- Ties together the upper ends of two guide rods in a cassette lift, and stops the lift's carriage at the top.
- Rods: upright, 12 mm diameter, 110 mm apart, ends level and tapped M6. All heights count from these ends.
- Lead screw: 8 mm diameter, midway between the rods. It ends 8 mm above them and must turn freely.
- Column: 28 mm diameter, rises past in front. Its axis is 35 mm from the line through the rods.
- Cassette platform: its underside comes down to 33 mm above the rods' ends.
- The carriage's ball bushes set the rods' true spacing, so the rods must be able to settle before they are fixed.
- Load: the carriage may drive up against this part with 370 N.
- Clean, dry air. 120 a year, two in each machine.

A straight bar does this: 136 x 24 x 10 mm, milled from 6061 aluminium and drilled from one side.

- **Width:** the column's surface passes 21 mm in front of the rods' line. A 24 mm bar centred on that line leaves 9 mm of air.
- **Rod holes:** 6.6 mm for M6 screws. The carriage is run to the top first, the rods settle to its bushes, and only then are the screws tightened. Close-fitting holes would force the rods out of parallel.
- **Screw hole:** 9 mm round the 8 mm lead screw, so the two do not rub.
- **Thickness:** if the full 370 N came at the middle, the section beside the screw hole would see 370 x 110 / 4 / (15 x 10² / 6) = 41 MPa, far below the alloy's yield of about 270 MPa. With 6 mm screw heads on top, 17 mm remain under the lowered platform.

The model, in build123d:

```python
"""Indexer bridge."""

from build123d import *

CLEAR = {3: 3.4, 4: 4.5, 5: 5.5, 6: 6.6, 8: 9}
INDEXER_PLATE = 10
LEAD_Y = 15
GUIDE_RODS = [(x, LEAD_Y) for x in (-55, 55)]
CUT = Mode.SUBTRACT


def across(axis, level):
    return {"X": Plane.YZ.offset(level), "Y": Plane.XZ.offset(-level), "Z": Plane.XY.offset(level)}[axis]


def block(x0, x1, y0, y1, z0, z1, mode=Mode.ADD):
    with Locations(((x0 + x1) / 2, (y0 + y1) / 2, (z0 + z1) / 2)):
        Box(abs(x1 - x0), abs(y1 - y0), abs(z1 - z0), mode=mode)


def boss(axis, d, start, end, at=((0, 0),), mode=Mode.ADD):
    with Locations(*[across(axis, (start + end) / 2).location * Pos(u, v) for u, v in at]):
        Cylinder(d / 2, abs(end - start), mode=mode)


def bore(axis, d, start, end, at=((0, 0),)):
    boss(axis, d, start, end, at, CUT)


with BuildPart() as part:
    block(-68, 68, LEAD_Y - 12, LEAD_Y + 12, 0, INDEXER_PLATE)
    bore("Z", CLEAR[6], 0, INDEXER_PLATE, GUIDE_RODS)
    bore("Z", 9, 0, INDEXER_PLATE, [(0, LEAD_Y)])

result = part.part
```
